This slide carries the spindle drive of a small mill across its bed. Take the top of the guide blocks as zero height and their centre as origin, with x along the spindle: four miniature blocks, 20 mm wide with M3 holes 15 x 10 apart, stand at x ±50.5, y ±47.5, and a 60 mm wide nut bracket below, its top at -3, pushes along y with up to 1.1 kN. Above lie two 9 mm rails along x, 164 mm long, 85 apart, with M3 holes every 20 from x -53, and 26.5 over a 12 mm ball screw at height 17, whose nut (22 mm body, flange 42 x 26) travels 100 mm and must neither turn before a carriage is fitted nor break anything when it stalls at 1.1 kN; the screw's paired 26 mm bearings sit at x 120 to 140 under a 56 mm square motor bracket, its 13 mm end bearing near x -50. An M5 x 0.5 home sensor must see the nut's flange at the motor end of its travel, and an M4 screw holds the clip of its cable under the saddle, beside the bed. A swinging cradle passes at x -64, and 40 saddles are made a year.

Rails, screw and guide blocks all have to agree, so one piece of 6061-T6 is milled from six sides, with the rail seats and the screw channel cut from above together. It runs from x -62, just clear of the cradle, to 140.

The channel is 48 mm wide. Its floor lies 0.3 mm under the nut's flat, which keeps the nut from turning. At x -29 the floor steps up to 5 mm over the screw's axis, and this solid step takes the front stop through a rubber buffer. The fixed bearings sit in a bore in the tail, so no separate block is needed there.

Side pockets leave 5.5 mm of metal over the guide blocks, enough for short M3 screws. The front wall covers one hole of each front block, so 14 of the 16 are used. Two 6 mm dowels take the nut bracket's thrust: 1,100 / 2 / 28 = 20 MPa each.

CAD program (CadQuery, mm):

```python
"""Saddle."""

import cadquery as cq

UP = (0, 0, 1)
DOWN = (0, 0, -1)
LEFT = (-1, 0, 0)
RIGHT = (1, 0, 0)
FRONT = (0, -1, 0)
PAST = 20  # how far an open cut runs past the piece
LEAD_IN = 0.5  # chamfer of seats and spigots
SLIP = 0.02
PITCH = {2.5: 0.45, 3: 0.5, 4: 0.7, 5: 0.8, 8: 1.25, 10: 1.5}
CLEARANCE = {3: 3.4, 4: 4.5, 5: 5.5, 8: 9}
COUNTERBORE = {3: 6, 4: 8, 5: 9.5, 8: 14}


def tapped(size, depth):
    """The (diameter, depth) steps of a blind tapped hole."""
    pitch = PITCH[size]
    return [(size, depth), (round(size - pitch + 0.01, 1), depth + 3 * pitch)]


def both(v):
    return (-v, v)


def square_of(side):
    return [(a, b) for a in both(side / 2) for b in both(side / 2)]


NEMA23_PITCH = 47.14
RAIL_W = 9
RAIL_H = 6.5
RAIL_PITCH = 20
RAIL_SINK = 3.5
GUIDE_W = 20
GUIDE_H = 10
GUIDE_HOLES = [(across, along) for across in both(7.5) for along in both(5)]
GUIDE_GRIP = 5.5  # metal under the heads of a block's screws, which end 0.5 short of the floor of its holes
FIXED_D = 26
SWITCH_D = 5
LEAD_BUNDLE = 3  # bore of the cable clip, a little under what it grips
CLIP_REACH = LEAD_BUNDLE / 2 + 8
X_SCREW_Z = -7
Z_SCREW_Z = 17
X_RAIL_X = 50.5
Z_RAIL_Y = 42.5
Z_RAIL_COUNT = 8
Z_RAIL_FIRST = -53
X_GUIDE_Y = 47.5
Z_RANGE = (-40, 60)  # the seats take rails cut to 164, on which two blocks a rail keep 3 to spare at each stop
BLOCK_SIDE = 56
BLOCK_L = 20
BLOCK_LIP = 1.8
BLOCK_OPENING = 22
NUT_L = 35
NUT_FLANGE_T = 8
NUT_FLATS = 26
SCREW_WAY_HALF = 7
X_NUT_HALF = 30
X_NUT_RISE = 14
X_NUT_SCREW_X, X_NUT_DOWEL_Y = 23, -14  # in the saddle's frame; the two dowels carry the thrust
Z_NUT_X = 50
Z_BUFFER_T = 12
CHANNEL_R = 7
POCKET_R = 10
SADDLE_FRONT, SADDLE_HALF, SADDLE_BELLY, SADDLE_CORNER = -62, 53, -7, 9
SADDLE_TAPER, Z_BLOCK_X = (90, 116), 120
SADDLE_REAR = Z_BLOCK_X + BLOCK_L
SADDLE_TOP = Z_SCREW_Z + BLOCK_SIDE / 2
Z_SEAT, SADDLE_BEVEL = SADDLE_TOP - 1.5, 4.5
LEDGE_HALF, LEDGE_CORNER, LEDGES = 58, 5, [(SADDLE_FRONT, -30), (24, 70)]
SIDE_POCKETS, SIDE_POCKET_Y, SIDE_POCKET_TOP, SIDE_POCKET_R = [(-51, -22), (20, 84)], 38, 35, 5
SADDLE_CHANNEL_HALF, SADDLE_CHANNEL_FRONT, SADDLE_RIM_CHAMFER = 24, -40, 3
SADDLE_FLOOR = Z_SCREW_Z - NUT_FLATS / 2 - 0.3  # keeps the nut from turning until a carriage is fitted
END_X = -47
END_HALF = 20
END_R = 5
END_DIP = 14
CHEEK_TOP = SADDLE_TOP - END_DIP
ANVIL_X = Z_NUT_X - (NUT_L - NUT_FLANGE_T) + Z_RANGE[0] - Z_BUFFER_T  # a step in the channel takes the front stop's thrust
ANVIL_RISE = 5  # over the screw's axis
Z_SWITCH_X, Z_SWITCH_SEAT_X, Z_SWITCH_SEAT_H = 112.5, (103, 126), 18  # in the far wall; the nut's flange covers it for the last 5 of the travel
SADDLE_CLIP_X, SADDLE_CLIP_Y = 70, 31  # under the belly, beside the bed
END_SCREW_Y, END_SCREW_RISE = 15.5, 9
GUIDE_POCKET_Y, RAIL_WAY_HALF, RAIL_WAY_TOP = 27, 5.5, -2.5
GUIDE_SEATS = [(SADDLE_FRONT - PAST, GUIDE_W / 2 - X_RAIL_X), [X_RAIL_X + w for w in both(GUIDE_W / 2 + 0.5)]]
X_NUT_SLOT_HALF, X_NUT_SEAT = X_NUT_HALF + 0.2, X_SCREW_Z + X_NUT_RISE - GUIDE_H
X_GUIDES = [(x, y) for x in both(X_RAIL_X) for y in both(X_GUIDE_Y)]
Z_RAIL_SCREW_L = 8  # ISO 4762 M3, as on the other rails
Z_RAIL_THREAD = Z_RAIL_SCREW_L - (RAIL_H - RAIL_SINK) + 1.5 * PITCH[3]  # the tap's lead lies past the screw's tip

# patterns of like holes: the way into the metal, their mouths, and (diameter, depth) steps, all measured from the mouth
SADDLE_RAIL_TAPS = (DOWN, [(Z_RAIL_FIRST + k * RAIL_PITCH, y, Z_SEAT) for y in both(Z_RAIL_Y) for k in range(Z_RAIL_COUNT)],
                    tapped(3, Z_RAIL_THREAD))
SADDLE_GUIDE_SCREWS = (DOWN, [(x + a, y + b, GUIDE_GRIP) for x, y in X_GUIDES for a, b in GUIDE_HOLES
                              if x + a > SIDE_POCKETS[0][0] or abs(y + b) > X_GUIDE_Y],  # the front wall covers one hole of each front block
                       [(CLEARANCE[3], GUIDE_GRIP)])
SADDLE_NUT_SCREWS = (DOWN, [(x, 0, SADDLE_FLOOR) for x in both(X_NUT_SCREW_X)],
                     [(COUNTERBORE[4], 2.7), (CLEARANCE[4], SADDLE_FLOOR - X_NUT_SEAT)])
SADDLE_NUT_DOWELS = (UP, [(x, X_NUT_DOWEL_Y, X_NUT_SEAT) for x in both(X_NUT_SCREW_X)], [(6 + SLIP, 7), (6 - 0.2, 7 + 1)])
SADDLE_SWITCH_TAP = (FRONT, [(Z_SWITCH_X, BLOCK_SIDE / 2, Z_SCREW_Z)], [(SWITCH_D, 4.5)])
SADDLE_CLIP_TAP = (UP, [(SADDLE_CLIP_X + CLIP_REACH, SADDLE_CLIP_Y, SADDLE_BELLY)], tapped(4, 8))
SADDLE_BRACKET_TAPS = (LEFT, [(SADDLE_REAR, y, Z_SCREW_Z + z) for y, z in square_of(NEMA23_PITCH)], tapped(4, 11))
SADDLE_END_TAPS = (RIGHT, [(END_X, y, Z_SCREW_Z + END_SCREW_RISE) for y in both(END_SCREW_Y)], [(3, SADDLE_CHANNEL_FRONT - END_X)])


def slab(x, y, z, radius=0, about="|Z"):
    """A box between limits, with its edges along one axis rounded."""
    x, y, z = sorted(x), sorted(y), sorted(z)
    box = cq.Workplane("XY", origin=(x[0], y[0], z[0])).box(x[1] - x[0], y[1] - y[0], z[1] - z[0], centered=False)
    return box.edges(about).fillet(radius) if radius else box


def drill(body, *patterns):
    """Cuts hole patterns from a body."""
    for way, mouths, steps in patterns:
        for diameter, depth in steps:
            bores = [cq.Solid.makeCylinder(diameter / 2, depth, cq.Vector(*mouth), cq.Vector(*way)) for mouth in mouths]
            body = body.cut(cq.Compound.makeCompound(bores))
    return body


def fixed_seat():
    """Room for the two angular-contact bearings and the motor bracket's spigot."""
    return (
        cq.Workplane("XY", origin=(Z_BLOCK_X, 0, Z_SCREW_Z))
        .polyline([(0, 0), (0, BLOCK_OPENING / 2), (BLOCK_LIP, BLOCK_OPENING / 2), (BLOCK_LIP, FIXED_D / 2),
                   (BLOCK_L - LEAD_IN, FIXED_D / 2), (BLOCK_L, FIXED_D / 2 + LEAD_IN), (BLOCK_L, 0)])
        .close()
        .revolve(360, (0, 0, 0), (1, 0, 0))
    )


tail, shoulder = BLOCK_SIDE / 2, Z_RAIL_Y - RAIL_W / 2
run = LEDGE_HALF - SADDLE_HALF
(_, front_end), (rear_start, rear_end) = LEDGES

# section with the two rail seats
section = (
    cq.Workplane("YZ", origin=(SADDLE_FRONT, 0, 0))
    .polyline([(0, SADDLE_BELLY), (SADDLE_HALF, SADDLE_BELLY), (SADDLE_HALF, Z_SEAT - SADDLE_BEVEL), (SADDLE_HALF - SADDLE_BEVEL, Z_SEAT),
               (shoulder, Z_SEAT), (shoulder, SADDLE_TOP), (0, SADDLE_TOP)])
    .close()
    .extrude(SADDLE_TAPER[1] - SADDLE_FRONT + CHANNEL_R)
)
plan = (
    cq.Workplane("XY", origin=(0, 0, SADDLE_BELLY))
    .polyline([(SADDLE_FRONT, 0), (SADDLE_REAR, 0), (SADDLE_REAR, tail), (SADDLE_TAPER[1], tail), (SADDLE_TAPER[0], SADDLE_HALF),
               (SADDLE_FRONT + SADDLE_CORNER, SADDLE_HALF), (SADDLE_FRONT, SADDLE_HALF - SADDLE_CORNER)])
    .close()
    .extrude(BLOCK_SIDE)
    .edges(cq.selectors.NearestToPointSelector((SADDLE_TAPER[1], tail, SADDLE_BELLY + BLOCK_SIDE / 2)))
    .fillet(POCKET_R)
)
# ledges over the guide blocks
sole = (
    cq.Workplane("XY", origin=(0, 0, SADDLE_BELLY))
    .polyline([(SADDLE_FRONT, 0), (SADDLE_TAPER[0], 0), (SADDLE_TAPER[0], SADDLE_HALF), (rear_end + run, SADDLE_HALF), (rear_end, LEDGE_HALF),
               (rear_start, LEDGE_HALF), (rear_start - run, SADDLE_HALF), (front_end + run, SADDLE_HALF), (front_end, LEDGE_HALF),
               (SADDLE_FRONT + LEDGE_CORNER, LEDGE_HALF), (SADDLE_FRONT, LEDGE_HALF - LEDGE_CORNER)])
    .close()
    .extrude(GUIDE_GRIP - SADDLE_BELLY)
    .edges("|Z")
    .edges(cq.selectors.BoxSelector((front_end, SADDLE_HALF - 1, SADDLE_BELLY), (rear_end + run + 1, SADDLE_HALF + 1, GUIDE_GRIP)))
    .fillet(POCKET_R)
)
saddle = (
    section.intersect(plan)
    .union(sole)
    .mirror("XZ", union=True)
    .union(slab((Z_BLOCK_X, SADDLE_REAR), both(tail), (Z_SCREW_Z - tail, SADDLE_TOP)))
)

# screw channel with its anvil, the cheeks at its mouth, and the notch for the end plate
saddle = (
    saddle.cut(slab((SADDLE_CHANNEL_FRONT, Z_BLOCK_X), both(SADDLE_CHANNEL_HALF), (Z_SCREW_Z + ANVIL_RISE, SADDLE_TOP), CHANNEL_R))
    .faces(">Z")
    .edges(cq.selectors.BoxSelector((SADDLE_CHANNEL_FRONT - 1, -SADDLE_CHANNEL_HALF - 1, SADDLE_TOP - 1),
                                    (Z_BLOCK_X + 1, SADDLE_CHANNEL_HALF + 1, SADDLE_TOP + 1)))
    .chamfer(SADDLE_RIM_CHAMFER)
    .cut(slab((ANVIL_X, Z_BLOCK_X), both(SADDLE_CHANNEL_HALF), (SADDLE_FLOOR, SADDLE_TOP), CHANNEL_R))
    .cut(slab((END_X, 0), both(END_HALF), (CHEEK_TOP, SADDLE_TOP)))
    .cut(slab((END_X, 0), both(SCREW_WAY_HALF), (Z_SCREW_Z - SCREW_WAY_HALF, SADDLE_TOP)))
    .cut(slab((SADDLE_FRONT, END_X), both(END_HALF), (0, SADDLE_TOP + PAST), END_R, "|X"))
)

for side in both(1):
    for span in SIDE_POCKETS:
        saddle = saddle.cut(slab(span, (side * SIDE_POCKET_Y, side * LEDGE_HALF), (GUIDE_GRIP, SIDE_POCKET_TOP), SIDE_POCKET_R, "|Y"))
    # underside: seats of the blocks (the front pair against a shoulder) and ways for the rails
    for span in GUIDE_SEATS:
        saddle = saddle.cut(slab(span, (side * GUIDE_POCKET_Y, side * (LEDGE_HALF + PAST)), (SADDLE_BELLY, 0), SIDE_POCKET_R))
    saddle = saddle.cut(slab([side * X_RAIL_X + w for w in both(RAIL_WAY_HALF)], both(LEDGE_HALF), (SADDLE_BELLY, RAIL_WAY_TOP)))

saddle = (
    saddle.cut(slab(both(X_NUT_SLOT_HALF), both(LEDGE_HALF), (SADDLE_BELLY, X_NUT_SEAT)))
    .cut(fixed_seat())
    .cut(slab(Z_SWITCH_SEAT_X, (tail, LEDGE_HALF), [Z_SCREW_Z + h for h in both(Z_SWITCH_SEAT_H / 2)], SIDE_POCKET_R, "|Y"))
)
saddle = drill(saddle, SADDLE_RAIL_TAPS, SADDLE_GUIDE_SCREWS, SADDLE_NUT_SCREWS, SADDLE_NUT_DOWELS, SADDLE_BRACKET_TAPS, SADDLE_END_TAPS,
               SADDLE_SWITCH_TAP, SADDLE_CLIP_TAP)

result = saddle
```
